The motor's angle sensor reads a small magnet on the end of the steel shaft. Design the piece that carries the magnet.

With the shaft's end face as datum: the shaft has a bore 8 in diameter and 4.5 deep, then an M3 thread down to 11.5. The magnet is a disc, 8 x 3, magnetised across its diameter. The sensor's face lies 9.9 mm behind the datum, square to the axis, and wants about 1 mm of air to the magnet.

The field must not leak into the shaft or into the magnet's holder, and the magnet must run true. Speed reaches 6,000 rpm, temperature about 105 °C. A fixed sleeve with a 30.8 mm bore surrounds the space. One per motor, 12,000 a year.

Steel round the magnet would short its field, so the hub is brass. C360 turns cleanly from bar, and every feature is round about one axis.

It is 8.8 long, which puts the magnet 1.1 mm from the sensor. A 7.97 pilot, 4 long, centres it in the shaft's bore, and an M3 x 12 screw of stainless steel 304 through a 3.4 hole pulls it against the end face. The screw's head sits in a 6 mm bore on a 2 mm web, underneath the magnet. That room also keeps the magnet 5.8 mm away from the shaft's steel. The 3 mm head ends only 0.8 mm short of the magnet, so a plain steel screw would draw the field and must not be used.

The magnet's pocket is 8.1 across and 3 deep, so the magnet is glued in flush with the end, at most 0.05 off the pocket's middle. With 14 mm outside, almost 3 mm of wall stands round it, and the hub clears the 30.8 mm sleeve widely.

CAD program (FreeCAD, mm):

```python
"""Encoder hub."""

import FreeCAD as App
import Part
from FreeCAD import Vector

GLUE = 0.05
HUB_D, HUB_L, HUB_WEB, HUB_PILOT, POLE_MAGNET = 14, 8.8, 2, (8, 4), (8, 3)


def hub_outside():
    """(r, z) from the pilot's tip to the magnet's end; z = 0 lies on the shaft's end."""
    r, pilot, long = HUB_D / 2, HUB_PILOT[0] / 2 - 0.015, HUB_PILOT[1]
    return [(pilot - 0.4, long), (pilot, long - 0.4), (pilot, 0), (r - 0.3, 0), (r, -0.3), (r, 0.3 - HUB_L), (r - 0.3, -HUB_L)]


def hub_bore():
    """(r, z) from the magnet's pocket, past the room for the screw's head, to the pilot's tip."""
    pocket, floor = POLE_MAGNET[0] / 2 + GLUE, POLE_MAGNET[1] - HUB_L
    return [(pocket + 0.3, -HUB_L), (pocket, 0.3 - HUB_L), (pocket, floor), (3, floor), (3, -HUB_WEB), (1.7, -HUB_WEB), (1.7, HUB_PILOT[1])]


points = [Vector(r, 0, z) for r, z in hub_outside() + hub_bore()]
profile = Part.Face(Part.makePolygon(points + points[:1]))
hub = profile.revolve(Vector(0, 0, 0), Vector(0, 0, 1), 360)

result = hub
Part.show(result)
```
